Each bowl of a dog feeder hangs in an open support at the side of a sliding sleeve. Design that support; 60,000 a year.

Datum is the post's axis. The sleeve is 28.6 mm square and 48 mm high, and its front and back are flat to 10.8 mm either side of the axis. A nut fills the front's middle up to 31 mm from the bottom. A second support takes the other half of both faces.

The bowl's axis is 140 mm out. Under its flat rim the outside has a hollow shoulder of 8.5 mm radius, centred 101.2 mm from the bowl's axis and 9 mm below the rim. The bowl must centre itself there and lift out freely.

A full bowl weighs 18 N, and a paw adds 50 N, at worst on the rim 102.5 mm beyond the bowl's axis. Spilled food should find nowhere to lie.

Round wire holds no food and can be bent in one go, so the support is a single 5.9 mm wire of S355, CNC bent in one plane and powder coated after welding.

The hoop's centre line has a radius of 97 mm. There the wire meets the bowl's shoulder at a slope of 48 degrees, which centres the bowl. The hoop runs through 331 degrees, then two knees turn it into parallel legs that lie on the sleeve's front and back for welding, above the nut. The knees' inside radius is 6 mm, about one wire diameter. Each leg stops 0.25 mm short of the post's axis, to leave room for the other support.

The legs are most stressed where they leave the flats. With the paw on the outer rim they see (18 x 129 + 50 x 232) / 40.3 = 345 MPa against a yield of 355. Nearer one side, one leg takes more: to be tested.

The part in CadQuery (millimetres):

```python
"""Ring. The origin is on the bowl's axis, at the wire's mid-height; the post's axis is at x = -140."""

from math import acos, cos, sin
import cadquery as cq

BOWL_PITCH = 280
SLIDER = 28.575
WIRE, RING_R, KNEE_R, LEG_GAP = 5.9, 97, 9, 0.5
LEG_Y = (SLIDER + WIRE) / 2
KNEE_ANGLE = acos((LEG_Y + KNEE_R) / (RING_R + KNEE_R))  # radians
LEG_END = (LEG_GAP - BOWL_PITCH) / 2
LEG_LENGTH = -LEG_END - (RING_R + KNEE_R) * sin(KNEE_ANGLE)

# Where the knees run into the hoop
HOOP_X = -RING_R * sin(KNEE_ANGLE)
HOOP_Y = RING_R * cos(KNEE_ANGLE)

path = (
    cq.Workplane("XY")
    .moveTo(LEG_END, -LEG_Y)
    .hLine(LEG_LENGTH)
    .tangentArcPoint((HOOP_X, -HOOP_Y), relative=False)
    .threePointArc((RING_R, 0), (HOOP_X, HOOP_Y))
    .tangentArcPoint((LEG_END + LEG_LENGTH, LEG_Y), relative=False)
    .hLine(-LEG_LENGTH)
)

ring = (
    cq.Workplane("YZ", origin=(LEG_END, -LEG_Y, 0))
    .circle(WIRE / 2)
    .sweep(path)
)

result = ring
```
